A 3 kW generator hangs its shaft down through a steel plate and has to run at about 4,000 rpm, driven by a 13 x 8 mm V-belt (section A) from a pulley of 112 mm pitch diameter at 3,600 rpm. The shaft is 20 mm in diameter with a 6 x 6 x 14 mm key; from its 25 mm shoulder the belt's middle lies 12 mm down and the shaft's end 21 mm down, where a 50 mm washer and a screw hold the part on. The plate's underside is only 2 mm above the shoulder. The torque is about 8 N m, and 300 are needed a year.

The speed sets the size: 112 / 100 x 3,600 = 4,030 rpm, so the pitch diameter is 100 mm and the rim 106.6 mm. The belt's groove is 12 mm deep with 34 degree flanks.

The plate above is close. I make the rim 19 mm wide and let only a 50 mm boss rise the last 2.5 mm to the shaft's shoulder, so the rim keeps 4.5 mm from the plate. Below, the part ends 1 mm past the shaft, so that the washer clamps it against the shoulder.

It is turned solid from C45 bar and the keyway is broached. At this number a casting would need a pattern and the same turning afterwards. The key carries 8 N m / 10 mm = 800 N on 8 x 2.5 mm, or 40 MPa.

The part in FreeCAD (millimetres):

```python
"""Generator pulley."""

import math
import FreeCAD as App
import Part
from FreeCAD import Vector

LEAD_IN = 0.8
END_WASHER_D = 50
A_BELT = (13, 8, 3.3)
FLANK = math.tan(math.radians(34 / 2))  # ISO 4183: section B up to 190, section A up to 118
GENERATOR_PULLEY_D = 100
A_RIM = 19
A_DEPTH = 12
GENERATOR_SHAFT = 20
GENERATOR_KEY = (6, 6, 14)
PULLEY_HUB = (-10, 12)  # of both charging pulleys, from the belt's middle


def half_section(points):
    """Corners (radius, z) of a piece that is revolved about z."""
    corners = [Vector(r, 0, z) for r, z in points]
    return Part.Face(Part.makePolygon(corners + corners[:1]))


def keyway_top(bore, key):
    """Distance from the axis to the floor of a hub's keyway."""
    return bore / 2 + key[1] - key_depth(key) + 0.3


def key_depth(key):
    return {8: 5, 7: 4, 6: 3.5, 6.35: 3.6}[key[1]]


def hub_keyway(bore, key):
    return Part.makeBox(keyway_top(bore, key), key[0], 400, Vector(0, -key[0] / 2, -200))


def bush_bore(low, high, d):
    """Corners of a bore with a lead-in at each end, from the top down."""
    return [(d / 2 + LEAD_IN, high), (d / 2, high - LEAD_IN), (d / 2, low + LEAD_IN), (d / 2 + LEAD_IN, low)]


def vee(pitch_d, belt, depth):
    """Corners of a V-groove, from its lower lip to its upper one."""
    rim, floor = pitch_d / 2 + belt[2], belt[0] / 2 - depth * FLANK
    return [(rim, -belt[0] / 2), (rim - depth, -floor), (rim - depth, floor), (rim, belt[0] / 2)]


def pulley(pitch_d, belt, width, depth, bore, key, hub_d, hub):
    """A solid V-pulley; origin in the middle of its groove."""
    rim, half, (low, high) = pitch_d / 2 + belt[2], width / 2, hub
    section = half_section([(hub_d / 2, low), (hub_d / 2, -half), (rim - 0.5, -half), (rim, 0.5 - half), *vee(pitch_d, belt, depth),
                            (rim, half - 0.5), (rim - 0.5, half), (END_WASHER_D / 2, half), (END_WASHER_D / 2, high), *bush_bore(low, high, bore)])
    body = section.revolve(Vector(0, 0, 0), Vector(0, 0, 1), 360)
    return body.cut(hub_keyway(bore, key))


GENERATOR_PULLEY = (GENERATOR_PULLEY_D, A_BELT, A_RIM, A_DEPTH, GENERATOR_SHAFT, GENERATOR_KEY, END_WASHER_D, PULLEY_HUB)

result = pulley(*GENERATOR_PULLEY)
Part.show(result)
```
